Each leg of a walking robot swings on a vertical hip servo. This link passes the servo's torque to the leg. Datum: hip axis, x outward, y toward the front of the robot, z = 0 on the top of the leg's cross plate.
- Bought horn: arm underside at z = 0, 1.5 mm thick, tapering from 5.6 mm wide to 3.6 mm at x = 14.5, with a round end; 7 mm hub up to z = 4.3. Its centre screw is driven from above. No play allowed.
- Cross plate: from x = 13 to 30, 15 mm wide; from x = 17.8 outward it ends at y = 4. Pilot holes for countersunk 2 x 10 mm self-tapping screws at (15.5, ±4.2); locating hole 2.9 mm wide, 1.8 mm deep, at (20.6, -4.3).
- The thigh's beam swings about the knee axis, at x = 24 and z = -22, with its near face 27.3 mm from that axis. Upright, it passes at z = 5.3.
- Torque up to 0.34 N m, when someone holds the foot, 65 mm from the axis.
- 60 a year.

The thickness is nearly given: the horn's hub needs 4.3 mm and the thigh passes at 5.3 mm. The link is 4.5 mm thick, which buries the hub and leaves 0.8 mm under the upright beam. It ends at x = 28, where its chamfered end clears the beam by 0.6 mm as the thigh swings down.

The horn's arm lies in a 1.5 mm pocket, 0.04 mm tight a side after a wider first layer, and the hub is pressed into a bore drilled to 6.9 mm. At 0.34 N m the arm presses on the pocket with about 4 MPa, which PLA takes. The cross plate closes the pocket's outer end, and the bore is open at the top for the centre screw.

The two countersunk screws sit on each side of the arm. Held at a foot 65 mm out, the leg puts about 31 N of shear on each. A 2.6 mm peg locates the link before they go in.

It is printed on its top with the pocket up, so the press fit is formed by clean side walls; only the peg stands higher.

The model, in OpenSCAD:

```openscad
// Single lever link right. The brief's z = 0, the top of the cross plate, is at z = 46.5 here (CROSS_TOP).

$fn = 96;

CLEAR = 2.0;
HEAD = 4.0;
LEAD_IN = 0.3;
PEG = 2.6;  // locating peg that enters the cross plate
PEG_LENGTH = 1.5;
HUB = 7.0;
HORN_ARM = 11.5;
ARM_THICK = 1.5;
ARM_LENGTH = 14.5;
ARM_TIP = 1.8;
HORN_GRIP = 0.04;  // a horn's arm is this much tight a side in its pocket
HUB_BORE = 6.9;  // and its hub is tight in a drilled bore
DECK = 35.0;
HIP_HALF = 7.5;
LEVER_END = 28.0;
LEVER_THICK = 4.5;
LEVER_CHAMFER = 0.6;
CROSS_TOP = DECK + HORN_ARM;
SCREW_SPREAD = 4.2;  // each side of a horn's arm
HIP_SCREWS = [[15.5, -SCREW_SPREAD], [15.5, SCREW_SPREAD]];
HIP_PEG = [20.6, -4.3];
eps = 0.01;

// A hole that goes down from z = 0, with a 90 degree mouth of that width a side.
module bore(diameter, depth, mouth) {
    translate([0, 0, -depth - eps])
        cylinder(d = diameter, h = depth + 2 * eps);
    translate([0, 0, -mouth])
        cylinder(r1 = diameter / 2, r2 = diameter / 2 + mouth + eps, h = mouth + eps);
}

module countersunk(depth, diameter = CLEAR) {
    bore(diameter, depth, (HEAD - diameter) / 2);
}

// A pin that stands on z = 0, with a chamfered tip.
module stud(diameter, length) {
    hull() {
        translate([0, 0, -eps])
            cylinder(d = diameter, h = length - LEAD_IN + eps);
        cylinder(r = diameter / 2 - LEAD_IN, h = length);
    }
}

module hip_link_outline(end) {
    circle(HIP_HALF);
    translate([0, -HIP_HALF])
        square([end, 2 * HIP_HALF]);
}

module horn_outline(length, gap = 0) {
    polygon([
        [0, -2.8 - gap], [length, -ARM_TIP - gap],
        [length, ARM_TIP + gap], [0, 2.8 + gap]
    ]);
    if (gap >= 0)
        circle(HUB / 2 + gap);
    translate([length, 0])
        circle(ARM_TIP + gap);
}

// Takes a horn's arm as a press fit, past a first layer that is wider.
module horn_pocket(length) {
    for (layer = [[-HORN_GRIP, ARM_THICK], [LEAD_IN / 2, LEAD_IN]])
        translate([0, 0, -eps])
            linear_extrude(layer[1] + eps)
                horn_outline(length, layer[0]);
}

module lever_blank() {
    hull() {
        linear_extrude(LEVER_THICK - LEVER_CHAMFER)
            hip_link_outline(LEVER_END);
        linear_extrude(LEVER_THICK)
            offset(delta = -LEVER_CHAMFER)
                hip_link_outline(LEVER_END);
    }
}

module single_lever_link_right() {
    difference() {
        lever_blank();
        horn_pocket(ARM_LENGTH);
        translate([0, 0, LEVER_THICK]) {
            bore(HUB_BORE, LEVER_THICK, LEAD_IN);
            for (place = HIP_SCREWS)
                translate(place)
                    countersunk(LEVER_THICK);
        }
    }
    translate(HIP_PEG)
        mirror([0, 0, 1])
            stud(PEG, PEG_LENGTH);
}

translate([0, 0, CROSS_TOP])
    single_lever_link_right();
```
